A robot column turns through 370°, more than a fixed stop allows, so a loose piece must pass on the blow at either end. From the column's axis, a pivot with a 20 mm shoulder, 25 mm long, stands at y = 480 mm on a flat deck. Two posts in rubber sleeves, 60 mm across and 24 mm high, stand at (±107.5, 340.3). The column's ring has a radius of 236 mm. Its lug, 50 mm wide, reaches to 306 mm and sweeps from 3 to 33 mm above the deck. The lug must be stopped 6.5° past the pivot's line on either side, against a drive torque of 9.8 kN m. That happens rarely. Build 300 a year.

The piece is a lever that the lug swings from one post to the other. It is 225 mm between centres, with a radius of 32 mm at the pivot and 12 mm at the tip. Pointing at the axis, its tip passes the ring with 7 mm to spare. The length also keeps the pressure angle at about 49° or less when the lug comes round from the other end, so the lever swings and does not jam.

At the stop the lug pushes with about 41 kN, some 23 mm beyond the post. The lever is about 35 mm wide there: 41,000 × 23 / (24.5 × 35² / 6) = 190 MPa, which S355 bears.

It is laser-cut from plate and ground on both faces to 24.5 mm, which leaves 0.5 mm of play under the pivot's head. The pivot hole is drilled and reamed to 20 mm.

The model, in build123d:

```python
"""Trailing stop. The origin is on the pivot's axis, at the deck; the tip points along -y, to the column's axis 480 mm away."""

import math
from typing import NamedTuple
from build123d import *

PITCH = {3: 0.5, 4: 0.7, 5: 0.8, 6: 1, 8: 1.25, 10: 1.5, 12: 1.75, 16: 2, 20: 2.5}
TAP_DRILL = {3: 2.5, 4: 3.3, 5: 4.2, 6: 5, 8: 6.8, 10: 8.5, 12: 10.2, 16: 14, 20: 17.5}
X, Y, Z = Vector(1, 0, 0), Vector(0, 1, 0), Vector(0, 0, 1)


def polar(r, angle, about=(0, 0)):
    return about[0] + r * math.cos(math.radians(angle)), about[1] + r * math.sin(math.radians(angle))


def facing(way, x=0, y=0, z=0):
    """The plane through a point that looks along an axis."""
    return Plane((x, y, z), x_dir=Y if way.X else X, z_dir=way)


def outline(points):
    """A flat face through points (x, y); a corner (x, y, "R5") is rounded and (x, y, "C1") chamfered."""
    if sum(a[0] * b[1] - a[1] * b[0] for a, b in zip(points, [*points[1:], points[0]])) < 0:
        points = points[::-1]
    spots = [Vector(*p[:2]) for p in points]
    corners = []
    for k, (point, here) in enumerate(zip(points, spots)):
        if len(point) == 2:
            corners.append([here])
            continue
        back, ahead = (spots[k - 1] - here).normalized(), (spots[(k + 1) % len(spots)] - here).normalized()
        size, half = float(point[2][1:]), math.radians(back.get_angle(ahead)) / 2
        if point[2][0] == "C":
            corners.append([here + back * size, here + ahead * size])
        else:
            run, crown = size / math.tan(half), size / math.sin(half) - size
            corners.append([here + back * run, here + (back + ahead).normalized() * crown, here + ahead * run])
    edges = []
    for corner, following in zip(corners, corners[1:] + corners[:1]):
        if len(corner) > 1:
            edges.append(Edge.make_three_point_arc(*corner) if len(corner) == 3 else Edge.make_line(*corner))
        if (corner[-1] - following[0]).length > 1e-6:
            edges.append(Edge.make_line(corner[-1], following[0]))
    return Face(Wire(edges))


def band(circles):
    """A flat face inside a band laid anticlockwise round circles (x, y, radius); it passes inside those of negative radius."""
    spans = []
    for (x0, y0, r0), (x1, y1, r1) in zip(circles, [*circles[1:], circles[0]]):
        heading = math.degrees(math.atan2(y1 - y0, x1 - x0) - math.asin((r1 - r0) / math.hypot(x1 - x0, y1 - y0)))
        spans.append((polar(r0, heading - 90, (x0, y0)), polar(r1, heading - 90, (x1, y1)), heading))
    edges = []
    for (_, arrival, heading), (start, end, _) in zip([spans[-1], *spans], spans):
        edges += [Edge.make_tangent_arc(arrival, polar(1, heading), start), Edge.make_line(start, end)]
    return Face(Wire(edges))


def turned(profile, on=Plane.XY, mode=Mode.ADD):
    """Revolves a half section of (radius, height) points about the normal of a plane."""
    revolve(on.location * Plane.XZ.location * outline(profile), Axis(on.origin, on.z_dir), mode=mode)


def prism(shape, on, amount, taper=0, mode=Mode.ADD):
    """Extrudes a face, or the outline through a list of points, from a plane."""
    face = on.location * (shape if isinstance(shape, Face) else outline(shape))
    extrude(face if amount > 0 else -face, abs(amount), taper=taper, mode=mode)


class Holes(NamedTuple):
    """Like holes in one face, whose normal points out of the metal."""

    face: Plane
    spots: list
    d: float
    depth: float
    kind: str = "drilled"  # or blind, reamed, reamed blind, tapped, tapped through
    sink: tuple = (0, 0)  # counterbore: diameter, depth
    pitch: float = 0
    cone: float = 0  # countersink: diameter

    @property
    def core(self):
        """Diameter and depth of the drilling under a thread."""
        d = TAP_DRILL[self.d] if self.pitch == PITCH.get(self.d) else round(self.d - self.pitch, 1)
        return d, self.depth + (3 * self.pitch if self.kind == "tapped" else 0)

    def seats(self):
        """Where the screw heads bear."""
        return [self.face.location * Pos(x, y, -self.sink[1]) for x, y in self.spots]

    def threads(self):
        return [{"male": False, "d": self.d, "pitch": self.pitch, "from": tuple(s.position), "to": tuple((s * Pos(0, 0, -self.depth)).position)} for s in self.seats()]


def drill(*sets):
    """Blind holes end in the drill's point."""
    cuts = []
    for holes in sets:
        steps = [step for step in (holes.sink, (holes.d, holes.depth), holes.core if holes.kind == "tapped" else (0, 0)) if step[1]]
        tops = [0, *(depth for _, depth in steps)]
        point = 0.3 * steps[-1][0] if holes.kind in ("tapped", "blind", "reamed blind") else 0
        with BuildPart(mode=Mode.PRIVATE) as hole:
            turned([(0, 0), *[(d / 2, -z) for (d, depth), top in zip(steps, tops) for z in (top, depth)], (0, -tops[-1] - point)])
            if holes.cone:
                turned([(0, 0), (holes.cone / 2, 0), (0, -holes.cone / 2)])
        cuts += [holes.face.location * Pos(x, y) * hole.part for x, y in holes.spots]
    add(cuts, mode=Mode.SUBTRACT)


STOP_LEVER = [(0, 0, 32), (0, -225, 12)]
STOP_T = 24.5
STOP_PIN = 20
STOP_HOLE = Holes(facing(Z, z=STOP_T), [(0, 0)], STOP_PIN, STOP_T, "reamed")

with BuildPart() as lever:
    prism(band(STOP_LEVER), Plane.XY, STOP_T)
    drill(STOP_HOLE)

result = lever.part
```
